Three of these sit on the flat sides of a servo motor's housing, and each leads cooling water from one hole to another, 85 mm apart. The holes are 7.5 mm across and fed by 8 mm channels, with 5 l/min at up to 2.5 bar; from the midpoint between them, the housing has M5 threads 9.8 deep at ±32 along the line of the holes and ±14 across. The machine leaves 22 mm of height above the face, and 3,000 plates are needed a year.

The water needs a way across that does not choke it. A passage 10 mm wide and 5 mm deep has 50 mm², the same as the 8 mm channels. It is milled into the underside of a 6061-T6 flat bar, and the housing's face closes it.

An O-ring groove follows the passage all round, with 1.5 mm of land inside it and about 2 mm between it and the screw holes. Inside the ring, 2.5 bar acts on some 1,500 mm² and lifts the plate with about 380 N, or 95 N a screw.

The plate is 9 mm thick: 4 mm of roof over the passage, and enough depth to sink the M5 heads while 3.6 mm stays under them. A 12 mm screw then puts 8.4 mm into the housing. At 110 x 40 mm the plate leaves 3.5 mm beyond the groove at each end. Tumbling takes off the burrs.

CAD program (build123d, mm):

```python
"""Cross plate."""

from build123d import *

CLEARANCE = {2.5: 2.7, 3: 3.4, 4: 4.5, 5: 5.5, 6: 6.6, 8: 9, 10: 11}
COUNTERBORE = {4: 8, 5: 10, 6: 11}
GLAND_DEPTH = 1.4
GLAND_WIDTH = 2.5
PORT_SPACING = 85
PLATE_WIDTH, PLATE_SCREW, PLATE_EDGE = 40, 14, 0.4
CROSS_PLATE = 110
CROSS_THICK = 9
CROSS_SCREW = 32
CROSS_GRIP = 3.6
PASSAGE_WIDTH = 10
PASSAGE_DEPTH = 5
PASSAGE_RING = 15.5
DOWN = (Align.CENTER, Align.CENTER, Align.MAX)
UP = (Align.CENTER, Align.CENTER, Align.MIN)


def corners_of(x, y):
    return [(x, y), (-x, y), (-x, -y), (x, -y)]


def looking(z, points, up=True):
    """Places on a level face that looks up or down."""
    return [Pos(x, y, z) * Rot(0 if up else 180, 0, 0) for x, y in points]


def drill(places, diameter, depth):
    with Locations(*places):
        Cylinder(diameter / 2, depth, align=DOWN, mode=Mode.SUBTRACT)


def counterbore(places, size, thickness, grip):
    drill(places, CLEARANCE[size], thickness)
    drill(places, COUNTERBORE[size], thickness - grip)


def oval(length, width, radius, grow=0):
    """A rounded rectangle, a slot or a circle, grown all round."""
    with BuildSketch() as sketch:
        if 2 * radius < min(length, width):
            RectangleRounded(length + 2 * grow, width + 2 * grow, radius + grow)
        elif length > width:
            SlotOverall(length + 2 * grow, width + 2 * grow)
        else:
            Circle(radius + grow)
    return sketch.sketch


def pocket(places, sketch, depth):
    for place in places:
        extrude((Location(place) * sketch).faces(), amount=-depth, mode=Mode.SUBTRACT)


def gland(places, track):
    """The groove of an O-ring along a track (length, width, corner radius)."""
    with BuildSketch() as groove:
        add(oval(*track, GLAND_WIDTH / 2))
        add(oval(*track, -GLAND_WIDTH / 2), mode=Mode.SUBTRACT)
    pocket(places, groove.sketch, GLAND_DEPTH)


PASSAGE = (PORT_SPACING + PASSAGE_WIDTH, PASSAGE_WIDTH, PASSAGE_WIDTH / 2)
PASSAGE_TRACK = (PORT_SPACING + PASSAGE_RING, PASSAGE_RING, PASSAGE_RING / 2)

with BuildPart() as plate:
    Box(CROSS_PLATE, PLATE_WIDTH, CROSS_THICK, align=UP)
    chamfer(plate.edges().group_by(Axis.Z)[-1], PLATE_EDGE)
    underside = looking(0, [(0, 0)], False)
    pocket(underside, oval(*PASSAGE), PASSAGE_DEPTH)
    gland(underside, PASSAGE_TRACK)
    counterbore(looking(CROSS_THICK, corners_of(CROSS_SCREW, PLATE_SCREW)), 5, CROSS_THICK, CROSS_GRIP)

result = plate.part
```
